- Carries a welding robot's arm on its turning waist; 400 a year.
- Datum: waist axis, underside of base z = 0; x forward, y left, mm.
- Waist reducer, from below: body 208, flange on z = 140, twelve M10 on 226.
- Motor plate in line with it: 208 across, top at z = 205, four M8 at x ±87, y ±22. Its 130 square motor rises to z = 395.
- Shoulder axis: x = 185, z = 510, along y. Reducer body 208, flange at y = -10, twelve M10 on 226. Motor face y = -75, pilot 114.3, four M12 on 200.
- Base rim below: 406 across, top z = 220; keep grinding dust out.
- Waist stop finger, bolted on at the rear, z = 278: 30 kN sideways, acting about 65 lower.
- Shoulder stop, bolted on at y = 40, 150 below the shoulder axis: 100 kN.
- The lower arm, at about y = 80 to 200, swings on the shoulder axis from 100° behind upright to 155° ahead, and must clear the cable box and its cover.
- Cables rise from the base and branch on the left, under a separate cover.

Two drives at right angles, a cable room and two stop seats call for one hollow body, so it is a sand casting, parted on its centre plane. A weldment would need many plates and still the same machining.

Grey iron suits the stops. Each is located by two 16 mm dowels that reach 24 mm into the casting. If one dowel took all 100 kN, it would bear with 100,000 / (16 × 24) = 260 MPa. Iron takes that in compression; cast aluminium yields at about 165. The shoulder stop's seat is 34 mm thick, with haunches that lead into the shoulder ring. The pedestal's flanks are about 11 mm thick.

The waist bore runs 65 mm deep at one diameter, so reducer and motor plate share an axis. Round the rim hangs a skirt of 410 mm bore, 2 mm clear of the base's rim, as a labyrinth against dust. The cable box is cast on the disc, with a slot in its floor for the harness.

The skirt guards only the base's rim, and dust must be kept out higher up too. A cable way of 70 × 38 mm opens from the shoulder motor's recess into the hollow pedestal, from which dust would fall through the floor slot into the base. Before the turret is made, its parts list must therefore gain a split plug of closed-cell sponge rubber, 74 × 42 mm and 20 mm thick, to be pressed into the cable way round the motor's two cables.

The right flank has three M5 threads for the user's fittings. Behind their seats the iron is about 12 mm thick at its thinnest, so threads 17 mm deep would go right through. They are blind instead: 7 mm of thread, drilled 9.4 mm deep, leaves over 2 mm of iron.

The part in CadQuery (millimetres):

```python
"""Turret."""

import math
import cadquery as cq

SHOULDER_AHEAD, SHOULDER_HEIGHT = 185, 510
REDUCER_FACE = 45  # both joint faces of the lower arm, left of the centre plane
LIMITS = {"J2": (-100, 155)}
PITCH = {3: 0.5, 5: 0.8, 6: 1, 8: 1.25, 10: 1.5, 12: 1.75}  # ISO 261
ZERO = 5  # each joint has a slot or a hole of this size in both its links; a gauge enters both when the axis stands at zero
DRAFT = 1.5
STOCK = 3  # on the machined faces of castings
LEAD_IN = 0.5
CLIP_SCREW = 5
SHUT_OFF = 3  # degrees that a moulded cover's open edges lean, where the mould's halves shut on each other
WAYS = {
    "+X": ((0, 1, 0), (1, 0, 0)), "-X": ((0, -1, 0), (-1, 0, 0)),
    "+Y": ((1, 0, 0), (0, 1, 0)), "-Y": ((1, 0, 0), (0, -1, 0)),
    "+Z": ((1, 0, 0), (0, 0, 1)), "-Z": ((1, 0, 0), (0, 0, -1)),
}
MIDDLE = [(0, 0)]


def facing(way, x=0, y=0, z=0):
    """The plane through a point that looks along an axis."""
    return cq.Plane((x, y, z), *WAYS[way])


def polar(radius, angle):
    return radius * math.cos(math.radians(angle)), radius * math.sin(math.radians(angle))


def circle_of(count, diameter, start=0):
    return [polar(diameter / 2, start + 360 * k / count) for k in range(count)]


def corners_of(width, height):
    return [(x * width / 2, y * height / 2) for x, y in ((1, 1), (-1, 1), (-1, -1), (1, -1))]


def rounded(corners):
    """A polygon of (x, y, corner radius)."""
    points, arcs, edges = [cq.Vector(x, y, 0) for x, y, _ in corners], [], []
    for k, (point, (_, _, radius)) in enumerate(zip(points, corners)):
        back, on = (points[k - 1] - point).normalized(), (points[(k + 1) % len(points)] - point).normalized()
        half = back.getAngle(on) / 2
        leg, inward = radius / math.tan(half), (back + on).normalized() * (radius / math.sin(half) - radius)
        arcs.append((point + back * leg, point + inward, point + on * leg))
    for (start, middle, end), (onward, _, _) in zip(arcs, arcs[1:] + arcs[:1]):
        edges += [cq.Edge.makeThreePointArc(start, middle, end), cq.Edge.makeLine(end, onward)]
    return cq.Wire.assembleEdges(edges)


def oblong(x0, x1, y0, y1, radius=0):
    sketch = cq.Sketch().push([((x0 + x1) / 2, (y0 + y1) / 2)]).rect(x1 - x0, y1 - y0).reset()
    return sketch.vertices().fillet(radius) if radius else sketch


def prism(sketch, z0, z1, at=facing("+Z"), taper=0):
    """Extrudes a sketch from one height to another along the plane's normal."""
    return cq.Workplane(at).workplane(offset=z0).placeSketch(sketch).extrude(z1 - z0, taper=taper)


def rod(d, z0, z1, at=facing("+Z"), spots=MIDDLE):
    return cq.Workplane(at).workplane(offset=z0).pushPoints(spots).circle(d / 2).extrude(z1 - z0)


def turned(points, at=facing("+Z")):
    """Revolves an outline of (diameter, height) about the plane's normal."""
    return (
        cq.Workplane(cq.Plane(at.origin, at.xDir, at.yDir * -1))
        .polyline([(d / 2, z) for d, z in points])
        .close()
        .revolve(360, (0, 0, 0), (0, 1, 0))
    )


def drilled(at, spots, d, depth):
    """Like holes that go in at a face."""
    return rod(d, -depth, 0, at, spots)


def tapped(at, spots, d, depth):
    """Blind tapped holes, drilled three pitches deeper than the thread."""
    return drilled(at, spots, d, depth).union(drilled(at, spots, d - PITCH[d], depth + 3 * PITCH[d]))


def seat(at, d, depth, lead_in=LEAD_IN):
    """A round machined seat that goes in at a face, with a lead-in."""
    mouth = [(d, -lead_in), (d + 2 * lead_in, 0)] if lead_in else [(d, 0)]
    return turned([(0, 0), (0, -depth), (d, -depth), *mouth], at)


def zero_slot(at, radius, angle, length, depth=3):
    """A zero mark that runs out over the edge of a round face."""
    start = at.toWorldCoords(polar(radius, angle))
    return (
        cq.Workplane(cq.Plane(start, start - at.origin, at.zDir))
        .workplane(offset=-depth)
        .center(length / 2, 0)
        .slot2D(length + ZERO, ZERO)
        .extrude(depth + 2)
    )


# AC servo motor 200 V 2 kW, 176 frame
MOTOR_CORNERS, MOTOR_PILOT, MOTOR_CIRCLE, MOTOR_SCREW = 226, 114.3, 200, 12

# cycloidal reducer RV-110E-161; heights count from the output face, back toward the motor
CYCLOID_BODY, CYCLOID_FLANGE, CYCLOID_FLANGE_TO, CYCLOID_MOTOR_AT = 208, 244, -55, -120
CYCLOID_WALL = 28  # under the motor, thick enough that its screws don't reach the grease
CASE_SPOTS, CASE_SCREW = circle_of(12, 226, 15), 10

DOWEL_PLAY = 0.05
DRUM_LIP = 406
WAIST_FACE = 85
WAIST_ZERO = 45
DISC, DISC_UNDER, DISC_RIM, DISC_CROWN = 430, 223, 235, 250
SKIRT_EDGE, SKIRT_BORE, DISC_FACED = 216, DRUM_LIP + 4, 356
WAIST_HUB, WAIST_SEAT = 256, WAIST_FACE - CYCLOID_FLANGE_TO
WAIST_MOTOR = WAIST_FACE - CYCLOID_MOTOR_AT
RING, RING_RECESS, RING_NEAR, RING_FAR = 274, 240, -150, 26
SHOULDER = facing("+Y", SHOULDER_AHEAD, 0, SHOULDER_HEIGHT)
ARM_LUG_ANGLE = -sum(LIMITS["J2"]) / 2
SHOULDER_SEAT, SHOULDER_MOTOR = REDUCER_FACE + CYCLOID_FLANGE_TO, REDUCER_FACE + CYCLOID_MOTOR_AT
TURRET_WALL = 11
PEDESTAL_BLEND = 12
PEDESTAL = [  # height; the right flank's rear corner (x, y), its knee (x, y); the front; the left flank
    (228, -180, -48, -64, -96, 194, 78),
    (297, -136, -68, -12, -121, 231, 52),
    (366, -90, -86, 38, -141, 266, 27),
    (435, -45, -97, 76, -147, 297, 23),
    (504, -30, -101, 96, -146, 311, 23),
    (578, -31, -102, 100, -146, 288, 23),
]
MOTOR_WELL = rounded([(74, -72, 22), (74, 72, 20), (42, 72, 4), (36, 96, 8), (-36, 96, 8), (-42, 72, 4), (-74, 72, 20), (-74, -72, 22)])
WELL_BACK = -90  # with the cover and the battery board off, the J1 motor lifts, moves back to here and passes the shoulder ring
LUG_BACK, LUG_TOP, LUG_HALF = -216, 309, 57
LUG_ROOT, LUG_ROOT_TOP = oblong(-170, -96, -52, 52, 10), 264  # a pad inside, through which the lug's riser feeds the J1 hub
CHEEK, CHEEK_LEAN, WELL_FRONT = -72, 0.6, 74
BOX_FLOOR, BOX_TOP, BOX_SIDE, BOX_WALL = 238, 330, 204, 8  # low enough that the lower arm clears the cover and its screws even as it runs into the shoulder stop
BOX_PLAN = [(-110, 0, 12), (108, 0, 12), (104, 182, 20), (65, BOX_SIDE, 20), (-65, BOX_SIDE, 30), (-106, 182, 20)]
LOOP_SLOT, LOOP_SLOT_END = oblong(-88, 24, 128, 186, 18), 210
BOARD = (84, 76)
BOARD_HOLES = corners_of(BOARD[0] - 9, BOARD[1] - 9)
WAIST_SEAT_FACE = facing("-Z", z=WAIST_SEAT)
SHOULDER_RING_FACE = facing("+Y", SHOULDER_AHEAD, RING_FAR, SHOULDER_HEIGHT)
SHOULDER_SEAT_FACE = facing("+Y", SHOULDER_AHEAD, SHOULDER_SEAT, SHOULDER_HEIGHT)
SHOULDER_MOTOR_FACE = facing("-Y", SHOULDER_AHEAD, SHOULDER_MOTOR, SHOULDER_HEIGHT)
SHOULDER_FLOOR = facing("-Y", SHOULDER_AHEAD, SHOULDER_MOTOR - STOCK - 1, SHOULDER_HEIGHT)
DOG_FACE = facing("-X", LUG_BACK, 0, 278)
STOP_DOWEL, STOP_DOWEL_PROUD = (16, 40), 24
STOP_SEAT, STOP_SEAT_SIZE, STOP_SEAT_WALL = facing("+Y", SHOULDER_AHEAD, 40, SHOULDER_HEIGHT), (-66, 66, 130, 170), 34  # of the J2 stop
STOP_SEAT_HAUNCH, STOP_SEAT_BACKING = [(-104, 56, 14), (104, 56, 14), (60, 166, 14), (-60, 166, 14)], oblong(-84, 84, 90, 192, 14)
FLANK_SEATS = [(-44, -110, 376), (-44, -114, 336), (-101, -87, 278)]
BOX_RIM = facing("+Z", z=BOX_TOP)
BOX_SPOTS = [(-99, 83), (-58, 193), (68, 189), (96, 112)]
BOX_FLOOR_FACE = facing("+Z", z=BOX_FLOOR)
BOARD_POSTS = cq.Plane((10, CHEEK - 2, 432), (0, 0, 1), (0, 1, 0))
BOARD_SPOTS = cq.Plane((10, CHEEK + 3, 432), (0, 0, 1), (0, 1, 0))


def case_seat(at, depth=CYCLOID_FLANGE_TO - CYCLOID_MOTOR_AT - CYCLOID_WALL):
    """Pilot bore and screw ring for a reducer's case; at is the face that its flange lies on."""
    return seat(at, CYCLOID_BODY, depth, 1).union(tapped(at, CASE_SPOTS, CASE_SCREW, 2 * CASE_SCREW + 2))


def motor_seat(at, wall, thread):
    """Pilot bore and four blind tapped holes."""
    return seat(at, MOTOR_PILOT, wall).union(tapped(at, circle_of(4, MOTOR_CIRCLE, 45), MOTOR_SCREW, thread))


def pedestal(wall=0):
    """The body that flows from the disc up to the shoulder ring; with a wall, the room inside it."""
    sections, edge = [], 9 - wall / 3
    for z, back_x, back_y, knee_x, knee_y, front, left in PEDESTAL:
        back, front, left = back_x + 1.3 * wall, front - 1.2 * wall, left - wall
        section = rounded([
            (back + 4, back_y + wall, edge), (knee_x, knee_y + wall, 90 - wall), (front - 6, knee_y + wall, edge + 5),
            (front, -wall, 60), (front - 0.06 * left, left, edge), (back + 0.06 * left, left, edge), (back, -wall, 40)])
        sections.append(section.translate(cq.Vector(0, 0, z)))
    return cq.Workplane(obj=cq.Solid.makeLoft(sections))


def box_outline(inset=0):
    outline = rounded(BOX_PLAN)
    return cq.Sketch().face(outline.offset2D(-inset)[0] if inset else outline)


def is_blend(edge):
    """Whether an edge lies where the pedestal's flanks meet the disc's conical top."""
    box = edge.BoundingBox()
    return box.zmin > DISC_RIM - 4 and box.zmax < DISC_CROWN + 20


def crown():
    """The disc's conical top, and the pedestal that blends into it."""
    slope, wide, under = (DISC_CROWN - DISC_RIM) / (DISC - 170), DISC + 120, DISC_UNDER + 1
    return (
        turned([(0, under), (wide, under), (wide, DISC_RIM - slope * (wide - DISC)), (0, DISC_RIM + slope * DISC)])
        .union(pedestal())
        .edges().filter(is_blend).fillet(PEDESTAL_BLEND)
        .edges(">Z").fillet(5)
        .cut(turned([(DISC, DISC_UNDER), (wide + 2, DISC_UNDER), (wide + 2, 275), (DISC + 60, 275), (DISC - 5, DISC_RIM + 1), (DISC, DISC_RIM - 2)]))
    )


def shoulder_ring():
    ring = turned([(0, RING_NEAR), (RING - 8, RING_NEAR), (RING, 0), (RING - 2, RING_FAR), (0, RING_FAR)], SHOULDER)
    return ring.faces("<Y").edges().fillet(3)


def turret_casting():
    disc = turned([(0, WAIST_SEAT - STOCK), (WAIST_HUB, WAIST_SEAT - STOCK), (WAIST_HUB, 210), (WAIST_HUB + 18, 218),
                   (DISC_FACED - 8, DISC_UNDER - STOCK), (SKIRT_BORE - 2 * STOCK, DISC_UNDER - STOCK), (SKIRT_BORE - 2 * STOCK, SKIRT_EDGE - STOCK),
                   (DISC, SKIRT_EDGE - STOCK), (DISC, DISC_UNDER + 1), (0, DISC_UNDER + 1)])
    # the pad for the rating plate
    pad = pedestal().translate((0, -2.5, 0)).intersect(prism(oblong(-52, -14, 285, 385, 8), 0, 140, facing("-Y")))
    lug = prism(oblong(LUG_BACK - STOCK, -120, DISC_UNDER + 4, LUG_TOP, 4), 0, LUG_HALF, facing("-Y"), taper=DRAFT)
    haunch = (
        prism(cq.Sketch().face(rounded(STOP_SEAT_HAUNCH)), -20, -STOCK, STOP_SEAT, taper=20)
        .cut(turned([(0, -20), (RING - 19, -20), (RING - 18, 0), (0, 0)], STOP_SEAT))
    )
    return (
        disc
        .union(crown())
        .union(shoulder_ring())
        .union(pad)
        .union(lug.mirror("XZ", union=True))
        .union(prism(oblong(*STOP_SEAT_SIZE, 14), -20, STOCK, STOP_SEAT, taper=DRAFT))
        .union(haunch)
        .union(prism(box_outline(), DISC_UNDER + 4, BOX_TOP))
    )


def well_opening():
    """The cover's opening in the left flank; the cheek leans as the cover's draft does, the front as its open edge."""
    top = 600
    front = WELL_FRONT - (top - BOX_TOP) * math.tan(math.radians(SHUT_OFF))
    cheek = CHEEK + (top - BOX_TOP) * math.tan(math.radians(CHEEK_LEAN))
    side = cq.Workplane("XZ").polyline([(-130, BOX_TOP), (WELL_FRONT, BOX_TOP), (front, top), (-130, top)]).close().extrude(200, both=True)
    end = cq.Workplane("YZ").polyline([(CHEEK, BOX_TOP), (60, BOX_TOP), (60, top), (cheek, top)]).close().extrude(200, both=True)
    return side.intersect(end)


def turret_room():
    """The J1 reducer's bore, the motor well, the cable box and the hollow of the pedestal."""
    cable_box = prism(box_outline(BOX_WALL), BOX_FLOOR, BOX_TOP + 1).cut(rod(16, BOX_FLOOR - 1, BOX_TOP + 2, spots=BOX_SPOTS))
    return (
        pedestal(TURRET_WALL)
        .intersect(prism(oblong(-300, 400, -200, 200), BOX_FLOOR, PEDESTAL[-1][0] - TURRET_WALL))
        .cut(prism(STOP_SEAT_BACKING, -STOP_SEAT_WALL, 0, STOP_SEAT))
        .cut(rod(14, -70, 10, BOARD_POSTS, BOARD_HOLES))
        .cut(prism(LUG_ROOT, BOX_FLOOR, LUG_ROOT_TOP))
        .union(cable_box)
        .union(prism(LOOP_SLOT, LOOP_SLOT_END, BOX_FLOOR))
        .union(prism(cq.Sketch().face(MOTOR_WELL), WAIST_SEAT, BOX_TOP + 1))
        .union(prism(oblong(WELL_BACK, 0, CHEEK, 72, 22), BOX_FLOOR, BOX_TOP + 1))
        .union(well_opening())
        .cut(rod(RING + 3, -200, 200, SHOULDER))
        .union(rod(CYCLOID_BODY - 2 * STOCK, WAIST_SEAT - STOCK - 1, WAIST_MOTOR - STOCK))
    )


def turret_recess():
    """The J2 motor's recess, with a cable way down into the pedestal, to be closed round the cables with a split sponge plug."""
    floor, roof = SHOULDER_MOTOR - STOCK, SHOULDER_MOTOR + CYCLOID_WALL + STOCK
    recess = turned([(0, RING_NEAR - 1), (RING_RECESS + 2, RING_NEAR - 1), (RING_RECESS - 2, floor - 3), (RING_RECESS - 8, floor),
                     (MOTOR_PILOT - 2 * STOCK, floor), (MOTOR_PILOT - 2 * STOCK, roof),
                     (CYCLOID_BODY - 2 * STOCK, roof), (CYCLOID_BODY - 2 * STOCK, SHOULDER_SEAT + STOCK),
                     (CYCLOID_FLANGE, SHOULDER_SEAT + STOCK), (CYCLOID_FLANGE, RING_FAR + 1), (0, RING_FAR + 1)], SHOULDER)
    return recess.union(prism(oblong(SHOULDER_AHEAD - 45, SHOULDER_AHEAD + 25, -122, -84, 14), 350, 410))


turret = turret_casting().cut(turret_room()).cut(turret_recess())

# the casting's stock comes off the machined faces
turret = (
    turret
    .cut(rod(270, 0, 3 * STOCK, WAIST_SEAT_FACE))
    .cut(turned([(DISC_FACED, SKIRT_EDGE - 2 * STOCK), (DISC + 2, SKIRT_EDGE - 2 * STOCK), (DISC + 2, SKIRT_EDGE),
                 (SKIRT_BORE, SKIRT_EDGE), (SKIRT_BORE, DISC_UNDER), (DISC_FACED, DISC_UNDER)]))
    .cut(rod(170, 0, 3 * STOCK, DOG_FACE))
    .cut(prism(oblong(*STOP_SEAT_SIZE), 0, STOCK, STOP_SEAT))
)

# waist and shoulder
turret = (
    turret
    .cut(case_seat(WAIST_SEAT_FACE, WAIST_MOTOR - WAIST_SEAT))
    .cut(tapped(facing("-Z", z=WAIST_MOTOR), corners_of(174, 44), 8, 18))
    .cut(seat(SHOULDER_RING_FACE, CYCLOID_FLANGE + 6, RING_FAR - SHOULDER_SEAT, 0))
    .cut(case_seat(SHOULDER_SEAT_FACE))
    .cut(seat(SHOULDER_FLOOR, MOTOR_CORNERS + 4, STOCK + 1, 0))
    .cut(motor_seat(SHOULDER_MOTOR_FACE, CYCLOID_WALL, 18))
    .cut(drilled(SHOULDER_MOTOR_FACE, [(0, 97)], 10, CYCLOID_WALL))  # J2 grease inlet
    .cut(zero_slot(facing("-Z", z=SKIRT_EDGE), 203, -WAIST_ZERO, 13, 4))
    .cut(zero_slot(SHOULDER_RING_FACE, 122, ARM_LUG_ANGLE - 90, 16))
)

# stops
turret = (
    turret
    .cut(tapped(DOG_FACE, [(0, -13), (0, 13)], 12, 23))
    .cut(drilled(DOG_FACE, [(-33, 0), (33, 0)], STOP_DOWEL[0] + DOWEL_PLAY, STOP_DOWEL_PROUD + 1))
    .cut(drilled(STOP_SEAT, [(-12.5, 150), (12.5, 150)], 12, STOP_SEAT_WALL))
    .cut(drilled(STOP_SEAT, [(-40, 150), (40, 150)], STOP_DOWEL[0] + DOWEL_PLAY, STOP_DOWEL_PROUD + 1))
)

# cable box and battery board
turret = (
    turret
    .cut(tapped(BOX_RIM, BOX_SPOTS, 5, 13))
    .cut(tapped(BOX_FLOOR_FACE, [(-22, 115), (4, 115)], 6, 13))
    .cut(drilled(BOX_FLOOR_FACE, [(50, 130)], CLIP_SCREW, 20))
    .cut(seat(facing("+Y", 32, BOX_SIDE, 292), 44, BOX_WALL))  # the arm harness's plugs pass it
    .cut(drilled(BOARD_SPOTS, BOARD_HOLES, 9, 5))
    .cut(tapped(BOARD_POSTS, BOARD_HOLES, 3, 6))
)

# for the user's fittings; blind, to keep dust out of the pedestal
for x, y, z in FLANK_SEATS:
    turret = turret.cut(drilled(facing("-Y", y=y), [(x, z)], 10, 8)).cut(tapped(facing("-Y", y=y + 8), [(x, z)], 5, 7))

result = turret
```
